- Holds a drone's sliding battery in place. It must snap shut by itself and open with a finger, without tools. 60 a year, dusty outdoor use.
- Datum: aircraft's centre plane; x outward, along the latch; y forward from the latch's centre line, mm.
- Battery: side wall at x = 38.5, pushed in forward. Its notch is 4.8 deep and 11.5 long; the notch's front wall must be held from moving aft.
- Housing in nylon: channel 8.4 high, 10.6 wide, widening to 17.6 from x = 44 to 69.5; the housing's corners at both steps are bevelled by 1.2.
- Spring: 4.5 across, 15 long as fitted, pushing the latch inward from a fixed post, 3 long and 4.5 square, at x = 61 to 64 on the channel's floor.
- Body's outer side at x = 73.6.
- Load aft: 31 N from a pad, plus 47 N for a 1.6 kg battery at 3 g.

A bolt that slides across the battery's path does both jobs. Its front face is square to the pull, so 78 N can't push it open. Its rear corner is cut as a ramp, 6 by 7 mm, so the incoming battery drives it aside.

The tip reaches x = 34.5, 4 mm into the notch. On an 8 mm thick bolt that is 32 mm² and 2.4 MPa, which the battery's wall bears easily. I mill it from 6061-T6 and anodise it: the ramp is rubbed at every change, and aluminium slides well in nylon.

A body 17 mm wide, from x = 44 to 64, sits in the wide part of the channel. Its shoulders stop the latch at both ends of a 5.5 mm stroke, which draws the tip 1.5 mm clear of the battery.

The spring lies in a pocket in the underside, 5.2 wide and 4.8 deep, under 3.2 mm of metal. Outside the body a tab turns aft, at x = 87 to 95, which leaves 13.4 mm between it and the body's side. A fingertip is some 12 mm thick, so it goes in and hooks the tab. With the tab 8 mm closer in, the gap would be 5.4 mm, and only the finger's end would catch.

The model, in CadQuery:

```python
"""Latch."""

import cadquery as cq

LATCH_Y, LATCH_W, LATCH_X, LATCH_TAB = -261.5, 10, 95, (87, -276)  # a fingertip goes in behind the tab
LATCH_T = 8
LATCH_TIP = 34.5
LATCH_BODY = (44, 64)
LATCH_BODY_W = 17
SPRING_X = 46
SPRING_L = 15
SPRING_POST = 3
SPRING_POCKET = (5.2, 4.8)  # width and depth

near, far, narrow, wide = *LATCH_BODY, LATCH_W / 2, LATCH_BODY_W / 2
tab = LATCH_TAB[1] - LATCH_Y
plan = [(LATCH_TIP, narrow), (near, narrow), (near, wide), (far, wide), (far, narrow), (74, narrow), (76, narrow + 2), (LATCH_X, 0), (LATCH_X, tab), (LATCH_TAB[0], tab),
        (LATCH_TAB[0], -narrow), (far, -narrow), (far, -wide), (near, -wide), (near, -narrow), (LATCH_TIP + 6, -narrow), (LATCH_TIP, narrow - 3)]
latch = (
    cq.Workplane("XY")
    .polyline(plan)
    .close()
    .extrude(LATCH_T)
    .edges("|Z")
    .filter(lambda e: abs(abs(e.Center().y) - narrow) < 0.01 and e.Center().x > near - 0.01)
    .fillet(1.6)
)

# the spring's pocket, relieved at its seat
pocket = (
    cq.Workplane("XY", origin=(SPRING_X, 0, 0))
    .box(SPRING_L + SPRING_POST + 2, SPRING_POCKET[0], SPRING_POCKET[1], centered=(False, True, False))
    .edges("|Z")
    .fillet(1.6)
)
seat = (
    cq.Workplane("XY", origin=(SPRING_X, 0, 0))
    .box(3.4, SPRING_POCKET[0] + 3.4, SPRING_POCKET[1], centered=(False, True, False))
    .edges("|Z")
    .fillet(1.6)
)

result = latch.cut(pocket.union(seat))
```
